Base of a robot's turning shoulder. Origin: turning axis, pedestal top.

- Below: a 75 mm drive flange, top at z = 5, with six M5 threads on a 58 mm circle (45°, 90°, 135°, 225°, 270° and 315° from +x), two 8 mm pins on it (22.5° and 202.5°), and an 18 mm cable tube. A fixed lug (radius 54.5 to 65.5, ±8.5° about +x in mid-turn, top at z = 8) must stop the turn 1° beyond ±150°, against 12 mm buffers. The pedestal's zero mark lies at x = 0, y = 89 in mid-turn.
- Above, from z = 64: a drive plate, y = -89 to -48, with M6 threads at x = ±64, y = -80 and -57, and 4 mm dowel holes at y = -68.5; behind it a cover, x = ±72, to y = 89.
- Inside: a 70 x 50 mm board, holes 62 x 42, centred on (0, 56); an M4 earth screw.
- Front face y = -89: a conduit holder at z = 33, 25 mm spigot, M5 screws on 72 x 34. An arm sweeps beyond y = -92.

Peak 180 N m about the axis, and again in tilt. A crash into a buffer at the full 120°/s brings about 8 J. 100 a year.

Torque, tilt and a crash stop all pass through this piece, so I mill it from solid 6061 as an open box, 144 x 178 x 61 mm.

The floor varies with its work. It is 9.5 mm thick around the stop groove, which is 5.5 mm deep and takes 180 / 0.06 = 3 kN from the drive alone. It is 7 mm over the drive flange, and 3 mm in the two rear corners, where little load passes.

A full-speed crash adds its 8 J to the drive's push. If the buffer gives 3 mm and its force rises evenly, the peak is 2 x (8 + 3 x 3) / 3 = 11.3 kN. On the groove's end, 12 x 5.5 mm, that is 172 MPa; 6061-T6 yields at about 275 MPa. How far the buffer gives is still to be measured.

A 2 mm recess centres the foot on the flange. That leaves 5 mm for the two pins. If they took all the torque, each would carry 3.1 kN and press with 78 MPa.

Pillars take four M6 bolts from below. Across 128 mm, the tilt adds 0.7 kN to each. Two dowels between them locate the drive plate.

The front wall is 8 mm thick, for the conduit holder's threads; the others are 3 mm. Inside corners have 8.5 mm radii, because a pocket 51 to 58 mm deep needs a 16 mm cutter.

The model, in FreeCAD:

```python
"""Shoulder foot."""

import math
import FreeCAD as App
import Part
from FreeCAD import Vector

EDGE, SEAM, LEAD = 2, 0.6, 0.5  # chamfers: outer edges, seams, lead-ins
GAP, RECESS = 3, 2  # air between two links; depth of a link's pilot recess
WALL = 3
DEEP_R = 8.5
PRESS = 0.02
J1_RANGE = 150
OVERRUN, STOP_PLAY, STOP_FLOOR = 1, 0.5, 4  # degrees from the end of a range to its buffer; round a stop lug; under its groove
BUFFER_GRIP = 0.2
MARK = (11, 2, 1)  # zero marks: length, width and depth of a groove in both links of each joint
SH_X = 72
SH_Y = 89
SH_SEAM = 64
FOOT_PAD, FOOT_WELL, FOOT_POSTS, FOOT_POST_X = 7, 84, (-80, -57), 64
HOLDER_Z = 33
HOLDER_HOLES = (72, 34)
HOLDER_SPIGOT = 25  # lines the cable hole
FOOT_EARTH = (47, 12)
BOARD_HOLES = (62, 42)
BOSS_R = 3.5
BOSS_H = 5
PINS = 8
LONG_PINS = (0, 4)
PIN_SLIP = 0.02

# A lug beside the reducer runs in a hidden groove of the driven link, between two buffers
STOP_RADIUS = 60
STOP_BUFFER = 12  # its diameter, and the groove's width
STOP_REACH = 5  # of the lug into the groove
STOP_HALF = 8.5  # half the lug's arc
STOP_DEPTH = STOP_REACH + STOP_PLAY
STOP_PAD = STOP_DEPTH + STOP_FLOOR
STOP_END = J1_RANGE + STOP_HALF + OVERRUN + math.degrees(math.asin(STOP_BUFFER / 2 / STOP_RADIUS))
STOP_RIB = STOP_RADIUS + STOP_BUFFER / 2 + STOP_FLOOR  # outer radius of the rib that backs the groove

# The large reducer
HUB = 75
LINK_WALL = 8  # of the link that carries it
LINK_PCD = 58  # of the link's screws and the output pins
PIN = 8
TUBE = 18

CLEARANCE = {3: 3.4, 4: 4.5, 5: 5.5, 6: 6.6}
COUNTERBORE = {3: 6, 4: 8, 5: 9.5, 6: 11}

UP, DOWN, INWARD = Vector(0, 0, 1), Vector(0, 0, -1), Vector(0, 1, 0)
J2_BOARD = Vector(0, 56, GAP + STOP_PAD + BOSS_H)
HOLDER_AT = Vector(0, -SH_Y, HOLDER_Z)


def polar(radius, angle, z=0):
    a = math.radians(angle)
    return Vector(radius * math.cos(a), radius * math.sin(a), z)


def grid(at, pitch, v_dir):
    return [at + Vector(i * pitch[0] / 2, 0, 0) + v_dir * (j * pitch[1] / 2) for i in (-1, 1) for j in (-1, 1)]


def drill(places, d, depth, way):
    return [Part.makeCylinder(d / 2, depth, p, way) for p in places]


def bore(at, d, depth, way):
    """A seat with a lead-in."""
    return drill([at], d, depth, way) + [Part.makeCone(d / 2 + LEAD, d / 2, LEAD, at, way)]


def polygon_prism(points, along):
    return Part.Face(Part.makePolygon(points + points[:1])).extrude(along)


def room(u0, u1, v0, v1, r, bosses=()):
    """A pocket's outline with corners of radius r, also round its bosses (u, v, radius)."""
    outline = Part.makePlane(u1 - u0 - 2 * r, v1 - v0 - 2 * r, Vector(u0 + r, v0 + r, 0))
    for u, v, radius in bosses:
        centre = Vector(u, v, 0)
        disc = Part.Face(Part.Wire([Part.makeCircle(radius + r, centre)]))
        disc.rotate(centre, UP, 90)  # keeps the circle's start point off the outline
        outline = outline.cut(disc)
    return max(outline.Faces, key=lambda f: f.Area).makeOffset2D(r)


def pocket(outline, floor):
    return outline.translated(Vector(0, 0, floor)).extrude(Vector(0, 0, SH_SEAM - floor))


def skin():
    """The outside of the link up to the seam, with its outer edges chamfered."""
    x, y, e = SH_X, SH_Y, EDGE
    plan = [(-x, e - y), (e - x, -y), (x - e, -y), (x, e - y), (x, y - e), (x - e, y), (e - x, y), (-x, y - e)]
    body = polygon_prism([Vector(u, v, GAP) for u, v in plan], Vector(0, 0, SH_SEAM - GAP))

    def side(half):
        return [(-half, GAP + e), (e - half, GAP), (half - e, GAP), (half, GAP + e), (half, SH_SEAM), (-half, SH_SEAM)]

    body = body.common(polygon_prism([Vector(u, -y, w) for u, w in side(x)], Vector(0, 2 * y, 0)))
    return body.common(polygon_prism([Vector(-x, v, w) for v, w in side(y)], Vector(2 * x, 0, 0))).removeSplitter()


def seam(part):
    """Breaks the outline of a face that meets the next piece."""
    return part.makeChamfer(SEAM, [e for e in part.Edges if e.CenterOfMass.z > SH_SEAM - 0.01])


def driven_seat():
    """Sits on a reducer's flange: pilot recess, screw holes, holes for the two long pins, and cable way."""
    top = GAP + FOOT_PAD
    tools = bore(Vector(0, 0, GAP), HUB, RECESS, UP)
    tools += drill([polar(LINK_PCD / 2, a, top) for a in (45, 90, 135, 225, 270, 315)], CLEARANCE[5], FOOT_PAD, DOWN)
    tools += drill([polar(LINK_PCD / 2, (k + 0.5) * 360 / PINS, top) for k in LONG_PINS], PIN + PIN_SLIP, FOOT_PAD, DOWN)
    return tools + bore(Vector(0, 0, top), TUBE, FOOT_PAD, DOWN)


def stop_groove():
    r, half, end = STOP_RADIUS, STOP_BUFFER / 2, STOP_END
    outer, inner = r + half, r - half
    groove = Part.Wire([
        Part.Arc(polar(outer, -end, GAP), polar(outer, 0, GAP), polar(outer, end, GAP)).toShape(),
        Part.Arc(polar(outer, end, GAP), polar(r, end, GAP) + polar(half, end + 90), polar(inner, end, GAP)).toShape(),
        Part.Arc(polar(inner, end, GAP), polar(inner, 0, GAP), polar(inner, -end, GAP)).toShape(),
        Part.Arc(polar(inner, -end, GAP), polar(r, -end, GAP) + polar(half, -end - 90), polar(outer, -end, GAP)).toShape(),
    ])
    buffers = [polar(r, a, GAP) for a in (-end, end)]
    return [Part.Face(groove).extrude(Vector(0, 0, STOP_DEPTH))] + drill(buffers, STOP_BUFFER - BUFFER_GRIP, STOP_PAD, UP)


def zero_mark():
    length, width, depth = MARK
    y = SH_Y - length / 2 + width / 2
    slot = Part.makeBox(width, length - width, depth, Vector(-width / 2, y, GAP))
    return slot.fuse(Part.makeCylinder(width / 2, depth, Vector(0, y, GAP))).removeSplitter()


inside = (WALL - SH_X, SH_X - WALL, LINK_WALL - SH_Y, SH_Y - WALL)
pillars = [(s * FOOT_POST_X, y, 6.5) for s in (-1, 1) for y in (*FOOT_POSTS, sum(FOOT_POSTS) / 2)]
board_places = grid(J2_BOARD, BOARD_HOLES, Vector(0, 1, 0))
bosses = [(p.x, p.y, BOSS_R) for p in board_places[1::2]]

foot = seam(skin())
foot = foot.cut(pocket(room(*inside, DEEP_R, pillars), J2_BOARD.z))
foot = foot.cut(pocket(room(*inside, DEEP_R, pillars + bosses), GAP + STOP_PAD))
for corner in ((inside[0], -DEEP_R), (DEEP_R, inside[1])):
    foot = foot.cut(pocket(room(*corner, 0, inside[3], DEEP_R, bosses + [(0, 0, STOP_RIB)]), GAP + WALL))
foot = foot.cut(Part.makeCylinder(FOOT_WELL / 2, SH_SEAM - GAP - FOOT_PAD, Vector(0, 0, GAP + FOOT_PAD)))
for place in board_places[::2]:
    foot = foot.fuse(Part.makeCylinder(BOSS_R, BOSS_H, place, DOWN))
foot = foot.removeSplitter()

bolts = [Vector(s * FOOT_POST_X, y, GAP) for s in (-1, 1) for y in FOOT_POSTS]
dowels = [Vector(s * FOOT_POST_X, sum(FOOT_POSTS) / 2, SH_SEAM) for s in (-1, 1)]
holes = driven_seat() + stop_groove()
holes += drill([Vector(*FOOT_EARTH, GAP + STOP_PAD)], 4, STOP_PAD, DOWN)
holes += drill(bolts, CLEARANCE[6], SH_SEAM - GAP, UP)
holes += drill(bolts, COUNTERBORE[6], 6.5, UP)
holes += drill(dowels, 4 - PRESS, 7, DOWN)
holes += drill(board_places, 3, J2_BOARD.z - GAP, DOWN)
holes += bore(HOLDER_AT, HOLDER_SPIGOT, LINK_WALL, INWARD)
holes += drill(grid(HOLDER_AT, HOLDER_HOLES, UP), 5, LINK_WALL, INWARD)
holes.append(zero_mark())
for hole in holes:
    foot = foot.cut(hole)

result = foot.removeSplitter()
Part.show(result)
```
